Design the forearm of a 5 kg robot arm: it rolls about its own length and carries the wrist in a fork. Datum: output face of the roll reducer, x forward along its axis.

- Roll reducer: output flange 54 mm, eight M4 on 43, a 3 mm pin 21.5 off the axis. Its body (64 mm) and flange (80 mm, x = −36 to −28) lie inside the forearm's rear. The fixed housing ends at x = −36; that gap is sealed.
- Wrist axis across at x = 208. The wrist is 64 mm wide and swings within 73 mm radius.
- Wrist reducer, one side: body 56, flange seated 49 from the middle, eight M3 on 64. Other side: 38 mm spigot, flange seated 49 out, four M3 on 46.
- Wrist motor: 40 mm square, 92 long, lying across at x = 76. Its plate lies on the wrist reducer's side, on four M4, 58 × 34 mm apart.
- A cover on each side, seated 49 from the middle, from x = 19 forward. Each has four M4: at x = 32, 30 above and below the axis, and at x = 152, 32 above and below.
- On the spigot's side, a cable socket on one M4 at x = 142, 13 above the axis.
- For zeroing, a 4 mm gauge pin through the spigot's cheek, 31 behind the wrist axis, and a 4 mm gauge blade in the rear rim, on the wrist reducer's side.
- A 12.5 mm cable bundle enters on the axis, in a guide tube with a 34 mm pilot and a 51.5 mm flange, which the roll reducer's output screws clamp from the front; two M12 air elbows go on top.
- Bending up to 204 N m. Painted, indoors.
- 120 a year.

This is a hollow box with a fork, a motor inside and cables through the middle. At 120 a year I sand cast it in A356, on its side with two cores, one behind the web and one in front, and mill the seats.

Walls are 6 mm, and 8 mm at the flat sides, with 1.5° draft. Strength doesn't set them: 204 N m gives less than 5 MPa even where the side openings cut the section. So the openings can be generous, 46 × 44 mm for the motor and 80 × 44 mm for the cables.

The fork is 68 mm wide inside, which leaves 2 mm each side of the wrist. Its cheeks are 15 mm thick, up to the two flange seats. The crotch is 82 mm from the wrist axis and clears the swing by 9 mm.

At the rear, an 8 mm web takes the reducer's output in a 2 mm recess, with a slot for the pin. The end face stops 2 mm short of the housing and has a recess for a lip seal. Two flat bosses on top take the air elbows.

The model, in build123d:

```python
"""Forearm. The brief's datum, the roll reducer's output face, lies at x = 243 here; y = z = 0 is the roll axis, z is up, and the wrist reducer is toward -y."""

import math
from bisect import bisect
from functools import cache
from itertools import accumulate
from types import SimpleNamespace as Sizes
from build123d import *

FOREARM = 451
HOLLOW_17 = Sizes(body=64, flange=80, seat=28, thick=8, pilot=48, circle=72, count=8, screw=3, gear=43, bore=19,
                  out=54, out_circle=43, out_count=8, out_screw=4, out_bore=26, pin=3, pin_circle=43, grams=710)
FLAT_17 = Sizes(body=56, flange=72, seat=19, thick=6, pilot=48, circle=64, count=8, screw=3, gear=43, bore=0,
                out=40, out_circle=22, out_count=6, out_screw=4, out_bore=10, pin=3, pin_circle=22, grams=460)
OUT_RECESS = 2          # depth of the H7 recess that takes an output flange
BELT_PITCH = 3
BELT_5 = (20, 30, 113)
DRAFT = 1.5
STOCK = 2.5             # a casting's body runs this far past a face that is machined
HOUSING_FRONT = 207
FOREARM_BACK, WRIST_CHEEK = 209, 48
FOREARM_ROWS = [(FOREARM_BACK - 6, -60, 62, 57, 3), (245, -58, 59, 63, 3.4), (295, -55, 55, 71, 4.2), (380, -51, 51, 72, 5),
                (FOREARM, -WRIST_CHEEK, WRIST_CHEEK, 72, 5), (FOREARM + WRIST_CHEEK, -WRIST_CHEEK, WRIST_CHEEK, 72, 5)]
TILT_HALF = 32
FOREARM_WALL = 6
SPOT = 2.5              # depth of a seat that is faced from behind
OUTPUT_4 = HOUSING_FRONT + HOLLOW_17.thick + HOLLOW_17.seat
OUTPUT_5 = -TILT_HALF + OUT_RECESS
WEB_4 = 8
COVER_BOSS = 12
SEAL_RECESS = 2.5
SEAL_4 = 98
ZERO_PINS = {2: (6, (0, -67)), 3: (6, (0, -55)), 5: (4, (-31, 0))}     # across, and where from the axis
NOTCH, NOTCH_FROM = 4, {1: 108.5, 4: 51.5, 6: (32.5, 17.5)}
GUIDE_PILOT = 34
WRIST_GAP, WRIST_CROTCH, WRIST_HOLE = 34, 369, 54
WRIST_LID = -OUTPUT_5 + FLAT_17.seat
WRIST_LID_START, WRIST_SIDE = 262, 8
WRIST_SCREWS = [(x, s * z) for x, z in ((275, 30), (395, 32)) for s in (-1, 1)]
PLATE_SCREWS = [(a * 29, b * 17) for a in (-1, 1) for b in (-1, 1)]
TRUNNION, TRUNNION_CIRCLE = 38, 46
AIR_OUTLETS, AIR_SEAT, AIR_BOSS = [(330, 0), (351, 0)], 51, 9      # on top of the forearm
CABLE_HATCH, CABLE_HATCH_AT = (80, 44, 10), -4      # the side opening for the cables, and how far along x its middle lies from the wrist motor's axis
WRIST_SOCKET_AT = (385, 13)


def section(x, low, high, half, n, slope):
    """The outline across X: low to high in Y, half to each side in Z. n: 2 an ellipse, 6 nearly square. Both halves lean in from Z = 0 by slope, the draft."""
    y, wide, edges = (low + high) / 2, (high - low) / 2, []
    lean = min(slope * half, 0.6 * wide)
    turns = [k * math.pi / 400 for k in range(401)]
    rise = [abs(math.sin(t)) ** (2 / n) if 0 < k < 400 else 0 for k, t in enumerate(turns)]
    for tall in (half, -half):
        fine = [Vector(x, y + (wide - lean * r) * math.copysign(abs(math.cos(t)) ** (2 / n), math.cos(t)), tall * r) for t, r in zip(turns, rise)]
        run = [0, *accumulate((b - a).length for a, b in zip(fine, fine[1:]))]
        spots = [(bisect(run, s := run[-1] * k / 12) - 1, s) for k in range(1, 12)]
        points = [fine[0], *(fine[i] + (fine[i + 1] - fine[i]) * ((s - run[i]) / (run[i + 1] - run[i])) for i, s in spots), fine[-1]]
        ways = [Vector(0, -lean, way * tall).normalized() * (run[-1] / 12) for way in (1, -1)]
        edges.append(Edge.make_spline(points, ways, parameters=list(range(13)), scale=False))
    return Wire(edges)


def barrel(row, depth):
    """Rows that close an end as a barrel about the joint's axis."""
    x, low, high, half, n = row
    y = (low + high) / 2
    return [(x - depth * (1 - math.sqrt(1 - f * f)), y + (low - y) * f, y + (high - y) * f, half * (1 - (1 - f) ** 4 * 1.3), n)
            for f in (0.99, 0.97, 0.93, 0.87, 0.8, 0.7, 0.6, 0.5, 0.4, 0.3, 0.2, 0.12)]


def even(rows):
    """Rows at even steps, on curves that pass through the given ones and never overshoot them."""
    steps = [math.hypot(b[0] - a[0], max(abs(v - u) for u, v in zip(a[1:4], b[1:4]))) for a, b in zip(rows, rows[1:])]
    rates = [[(v - u) / h for u, v in zip(a, b)] for a, b, h in zip(rows, rows[1:], steps)]
    slopes = [rates[0], *([2 * p * q / (p + q) if p * q > 0 else 0 for p, q in zip(a, b)] for a, b in zip(rates, rates[1:])), rates[-1]]
    out, count = [], min(max(round(sum(steps) / 14), 8), 40)
    for i in range(count):
        s, k = i * sum(steps) / (count - 1), 0
        while k < len(steps) - 1 and s > steps[k]:
            s, k = s - steps[k], k + 1
        t, h = s / steps[k], steps[k]
        out.append([(1 + 2 * t) * (1 - t) ** 2 * a + t * (1 - t) ** 2 * h * p + t * t * (3 - 2 * t) * b + t * t * (t - 1) * h * q
                    for a, b, p, q in zip(rows[k], rows[k + 1], slopes[k], slopes[k + 1])])
    return out


def body(rows, at, wall=0, end=0):
    """A smooth solid through rows, or with wall the room inside it. end: the radius of a barrel that closes it."""
    if wall:
        near = [(rows[max(k - 1, 0)], rows[min(k + 1, len(rows) - 1)]) for k in range(len(rows))]
        inset = [[wall * math.hypot(1, (b[i] - a[i]) / (b[0] - a[0])) for i in (1, 2, 3)] for a, b in near]
        rows = [(r[0] + wall * ((k == 0) - (k == len(rows) - 1)), r[1] + d[0], r[2] - d[1], r[3] - d[2], r[4]) for k, (r, d) in enumerate(zip(rows, inset))]
    rows = even(rows[:-1] + barrel(rows[-1], end - wall) if end else rows)
    near = [(rows[max(k - 1, 0)], rows[min(k + 1, len(rows) - 1)]) for k in range(len(rows))]
    steep = [min(math.hypot(1, max(abs(b[1] - a[1]), abs(b[2] - a[2])) / (b[0] - a[0])), 4) for a, b in near]
    return Solid.make_loft([at * section(*r, math.tan(math.radians(DRAFT)) * s) for r, s in zip(rows, steep)])


LEVEL = Plane((0, 0, 0), x_dir=(1, 0, 0), z_dir=(0, -1, 0))


@cache
def forearm_skin(wall=0):
    return body(FOREARM_ROWS, LEVEL, wall, WRIST_CHEEK)


WAYS = {"+X": Vector(1, 0, 0), "-X": Vector(-1, 0, 0), "+Y": Vector(0, 1, 0), "-Y": Vector(0, -1, 0), "+Z": Vector(0, 0, 1), "-Z": Vector(0, 0, -1)}
PITCH = {2.5: 0.45, 3: 0.5, 4: 0.7, 5: 0.8, 6: 1, 8: 1.25, 10: 1.5, 12: 1.75, 16: 2}
TAP_DRILL = {3: 2.5, 4: 3.3, 5: 4.2, 6: 5, 8: 6.8, 10: 8.5, 12: 10.2, 16: 14}
CLEARANCE = {3: 3.4, 4: 4.5, 5: 5.5, 6: 6.6, 8: 9, 10: 11, 12: 13.5}
DRILL_POINT = 0.5 / math.tan(math.radians(70))
LEAD_IN = 0.5
BREAK_OUT = 0.5
DOWEL_PLAY, DOWEL_FLOAT, DOWEL_LEAD_IN = 0.03, 0.5, 0.3     # a dowel in a slot: across it, to each end, and the chamfer of its mouth
CENTRE = (0, 0)
FAR = 600
FEATURES = []           # every machined feature, in order


def spot(way, level, p=CENTRE):
    return Vector({"X": (level, *p), "Y": (p[0], level, p[1]), "Z": (*p, level)}[way[1]])


def seat(way, level, p=CENTRE, turn=0):
    """A place on a face, with its Z looking out along way."""
    return Plane(spot(way, level, p), x_dir=(0, 1, 0) if way[1] == "X" else (1, 0, 0), z_dir=WAYS[way]).location * Rot(0, 0, turn)


def inward(way, level, depth):
    return level - depth * (1 if way[0] == "+" else -1)


def polar(radius, angle, about=CENTRE):
    return about[0] + radius * math.cos(math.radians(angle)), about[1] + radius * math.sin(math.radians(angle))


def ring(circle, count, about=CENTRE, first=None):
    """A bolt circle; it straddles angle 0 unless first gives the angle of its first hole."""
    return [polar(circle / 2, (180 / count if first is None else first) + 360 * k / count, about) for k in range(count)]


def grid(wide, high, about=CENTRE):
    return [(about[0] + a * wide / 2, about[1] + b * high / 2) for a in (-1, 1) for b in (-1, 1)]


def outline(points, radius=0):
    """A flat face through points; a third number is that corner's own radius."""
    face = Face(Wire.make_polygon([(p[0], p[1], 0) for p in points]))
    for p in points:
        if r := p[2] if len(p) > 2 else radius:
            face = face.fillet_2d(r, [min(face.vertices(), key=lambda v: math.hypot(v.X - p[0], v.Y - p[1]))])
    return face


def oblong(wide, high, radius=0, about=CENTRE):
    a, b, c, d = grid(wide, high, about)
    return outline([a, c, d, b], radius)


def disc(d, about=CENTRE):
    return Face(Wire.make_circle(d / 2, Plane((*about, 0))))


def prism(axis, face, start, end):
    """A flat face drawn out along X, Y or Z."""
    plane = {"X": Plane.YZ, "Y": Plane.XZ, "Z": Plane.XY}[axis]
    return Solid.extrude(Pos(spot("+" + axis, start)) * (plane * face), WAYS["+" + axis] * (end - start))


def rod(axis, d, start, end, about=CENTRE):
    return prism(axis, disc(d, about), start, end)


def slab(x=(-FAR, FAR), y=(-FAR, FAR), z=(-FAR, FAR)):
    return Solid.make_box(*(max(v) - min(v) for v in (x, y, z)), Plane((min(x), min(y), min(z))))


def turned(profile):
    """A profile of (radius, height) turned about Z."""
    points = [p for p, q in zip(profile, profile[1:] + profile[:1]) if math.dist(p, q) > 1e-6]
    return Solid.revolve(Face(Wire.make_polygon([(r, 0, z) for r, z in points])), 360, Axis.Z)


def join(*solids):
    add(list(solids))


def remove(*solids):
    add(list(solids), mode=Mode.SUBTRACT)


def keep(solid):
    add(solid, mode=Mode.INTERSECT)


def machined(kind, way, level, solids, **sizes):
    FEATURES.append(Sizes(kind=kind, way=way, level=level, solids=solids, **sizes))
    remove(*solids)


def face_off(way, level, across=(-FAR, FAR), along=(-FAR, FAR), height=150):
    """A flat face: all above it goes, within the two spans."""
    face = outline([(across[0], along[0]), (across[1], along[0]), (across[1], along[1]), (across[0], along[1])])
    machined("face", way, level, [prism(way[1], face, level, inward(way, level, -height))], across=across, along=along, height=height)


def pocket(way, level, faces, depth, above=0, through=False):
    faces = faces if isinstance(faces, list) else [faces]
    machined("pocket", way, level, [prism(way[1], f, inward(way, level, -above), inward(way, level, depth)) for f in faces], faces=faces, depth=depth, above=above, through=through)


def bore(way, level, at, d, depth, fit=False, above=0, through=False):
    """A milled round recess; a fit is H7 and has a lead-in."""
    r, lead = d / 2, LEAD_IN * fit
    cutter = turned([(0, above), (r + lead, above), (r + lead, 0), (r, -lead), (r, -depth - BREAK_OUT * through), (0, -depth - BREAK_OUT * through)])
    machined("bore", way, level, [seat(way, level, at) * cutter], at=at, d=d, depth=depth, fit=fit, above=above, through=through)


def back_face(way, level, points, d, hole=0):
    """A seat that looks away from way, faced by a disc cutter through a hole or from beside the piece."""
    machined("back", way, level, [rod(way[1], d, level, inward(way, level, 6), p) for p in points], points=points, d=d, hole=hole)


def drilled(way, level, points, d, depth, through=True, head=None, sink=0, above=0):
    """Plain holes; head is a counterbore (across, deep), sink a 90 degree countersink."""
    r, tip = d / 2, 0 if through else d * DRILL_POINT
    mouth = [(head[0] / 2, above), (head[0] / 2, -head[1]), (r, -head[1])] if head else [(sink / 2, 0), (r, r - sink / 2)] if sink else [(r, above)]
    cutter = turned([(0, above), *mouth, (r, -depth), (0, -depth - tip)])
    machined("drill", way, level, [seat(way, level, p) * cutter for p in points], points=points, d=d, depth=depth, through=through, head=head, sink=sink, above=above)


def tapped(way, level, points, m, depth, through=False, above=0):
    """Metric coarse threads; a blind one is drilled three pitches deeper."""
    core, deep = TAP_DRILL[m], depth + 3 * PITCH[m]
    end = [(0, -depth)] if through else [(core / 2, -depth), (core / 2, -deep), (0, -deep - core * DRILL_POINT)]
    cutter = turned([(0, above), (m / 2, above), (m / 2, -depth), *end])
    machined("tap", way, level, [seat(way, level, p) * cutter for p in points], points=points, d=m, depth=depth, through=through, above=above)


def reamed(way, level, points, d, depth, through=False):
    """H7 holes for dowels."""
    core, deep = d - 0.2, depth + 1
    end = [(0, -depth)] if through else [(core / 2, -depth), (core / 2, -deep), (0, -deep - core * DRILL_POINT)]
    cutter = turned([(0, 0), (d / 2 + 0.3, 0), (d / 2, -0.3), (d / 2, -depth), *end])
    machined("ream", way, level, [seat(way, level, p) * cutter for p in points], points=points, d=d, depth=depth, through=through, above=0)


def dowel_slot(way, level, at, pilot, d, depth, through=False, end_play=DOWEL_FLOAT):
    """Takes a dowel that only clocks. It points at the pilot or dowel that centres, so that both go in whatever their distance scatters."""
    r, c, apart = (d + DOWEL_PLAY) / 2, DOWEL_LEAD_IN, math.dist(at, pilot)
    ends = [tuple(u + s * end_play * (v - u) / apart for u, v in zip(at, pilot)) for s in (-1, 1)]
    flank = [(r + c, 0), (r, -c), (r, -depth - BREAK_OUT * through)]
    frame = Plane(spot(way, level, at), x_dir=spot(way, level, pilot) - spot(way, level, at), z_dir=WAYS[way])
    middle = frame * prism("X", outline(flank + [(-u, v) for u, v in flank[::-1]]), -end_play, end_play)
    cutter = middle.fuse(*[frame * Pos(s * end_play, 0) * turned([(0, 0), *flank, (0, flank[-1][1])]) for s in (-1, 1)])
    machined("slot", way, level, [cutter], ends=ends, d=2 * r, depth=depth, through=through)


def output_seat(way, level, at, unit, web):
    """The recess, bolt holes and dowel slot that take a unit's output flange, whose face lies at level."""
    bore(way, inward(way, level, -OUT_RECESS), at, unit.out, OUT_RECESS, fit=True)
    drilled(way, level, ring(unit.out_circle, unit.out_count, at), CLEARANCE[unit.out_screw], web)
    dowel_slot(way, level, polar(unit.pin_circle / 2, 0, at), at, unit.pin, web, through=True)


def notch(way, level, start, angle, about=CENTRE, depth=NOTCH):
    """A zero notch, from the radius start out through the rim."""
    pocket(way, level, Pos(*about) * Rot(0, 0, angle) * oblong(12, NOTCH, 1.7, (start + 6, 0)), depth)


def zero_hole(n, way, level, depth, about=CENTRE, through=False):
    d, (u, v) = ZERO_PINS[n]
    reamed(way, level, [(about[0] + u, about[1] + v)], d, depth, through)


def belt_span(belt):
    """Centre distance of a belt drive."""
    small, large = (teeth * BELT_PITCH / math.pi for teeth in belt[:2])
    free = belt[2] * BELT_PITCH - math.pi * (small + large) / 2
    return (free + math.sqrt(free ** 2 - 2 * (large - small) ** 2)) / 4


MOTOR_5_AT = FOREARM - belt_span(BELT_5)
AXIS_5 = (FOREARM, 0)               # in the forearm


def bosses(axis, points, start, end, d=COVER_BOSS):
    return [rod(axis, d, start, end, p) for p in points]


@cache
def forearm_hollow():
    side = WRIST_LID - WRIST_SIDE
    with BuildPart() as hollow:
        join(forearm_skin(FOREARM_WALL))
        keep(slab(x=(FOREARM_BACK + 8, WRIST_CROTCH - FOREARM_WALL)))
        remove(slab(x=(OUTPUT_4 - OUT_RECESS - STOCK, OUTPUT_4 + WEB_4 + SPOT)), *[slab(x=(OUTPUT_4, FAR), y=(s * side, s * FAR)) for s in (-1, 1)])
        remove(*bosses("Z", AIR_OUTLETS, AIR_SEAT - AIR_BOSS, FAR, 20))
        join(rod("X", HOLLOW_17.flange + 6, FOREARM_BACK - 12, FOREARM_BACK + 9), rod("X", WRIST_HOLE, WRIST_CROTCH - 8, WRIST_CROTCH + 1))
        join(prism("Z", oblong(200, 2 * WRIST_GAP, 5, (WRIST_CROTCH + 100, 0)), -80, 80))
        join(prism("Y", oblong(46, 44, 5, (MOTOR_5_AT, 0)), -WRIST_LID - 6, 1 - side), prism("Y", oblong(*CABLE_HATCH, (MOTOR_5_AT + CABLE_HATCH_AT, 0)), side - 1, WRIST_LID + 6))
    return hollow.part


@cache
def make_forearm():
    cheek = WRIST_LID - WRIST_GAP
    with BuildPart() as forearm:
        join(forearm_skin())
        remove(forearm_hollow())
        face_off("-Y", -WRIST_LID, (WRIST_LID_START, FAR))
        bore("-Y", -WRIST_LID, AXIS_5, FLAT_17.body, cheek, fit=True, through=True)
        tapped("-Y", -WRIST_LID, ring(FLAT_17.circle, FLAT_17.count, AXIS_5), FLAT_17.screw, 8)
        tapped("-Y", -WRIST_LID, WRIST_SCREWS[:2] + [(MOTOR_5_AT + x, z) for x, z in PLATE_SCREWS], 4, WRIST_SIDE, through=True)
        tapped("-Y", -WRIST_LID, WRIST_SCREWS[2:], 4, 9)
        face_off("+Y", WRIST_LID, (WRIST_LID_START, FAR))
        bore("+Y", WRIST_LID, AXIS_5, TRUNNION, cheek, fit=True, through=True)
        tapped("+Y", WRIST_LID, ring(TRUNNION_CIRCLE, 4, AXIS_5), 3, 8)
        tapped("+Y", WRIST_LID, WRIST_SCREWS[:2], 4, WRIST_SIDE, through=True)
        tapped("+Y", WRIST_LID, [*WRIST_SCREWS[2:], WRIST_SOCKET_AT], 4, 9)
        zero_hole(5, "+Y", WRIST_LID, cheek, AXIS_5, through=True)
        for p in AIR_OUTLETS:
            bore("+Z", AIR_SEAT, p, 18, 0, above=5)
        tapped("+Z", AIR_SEAT, AIR_OUTLETS, 12, AIR_BOSS, through=True)
        face_off("-X", FOREARM_BACK)
        bore("-X", FOREARM_BACK, CENTRE, SEAL_4, SEAL_RECESS)
        notch("-X", FOREARM_BACK, NOTCH_FROM[4], 180)
        bore("-X", OUTPUT_4 - OUT_RECESS, CENTRE, HOLLOW_17.body + 4, 0, above=STOCK + 1)
        bore("-X", OUTPUT_4 - OUT_RECESS, CENTRE, GUIDE_PILOT, OUT_RECESS + WEB_4 + SPOT, through=True)
        output_seat("-X", OUTPUT_4, CENTRE, HOLLOW_17, WEB_4)
        back_face("-X", OUTPUT_4 + WEB_4, [CENTRE], HOLLOW_17.out_circle + 9, GUIDE_PILOT)
    return forearm.part


result = make_forearm()
```
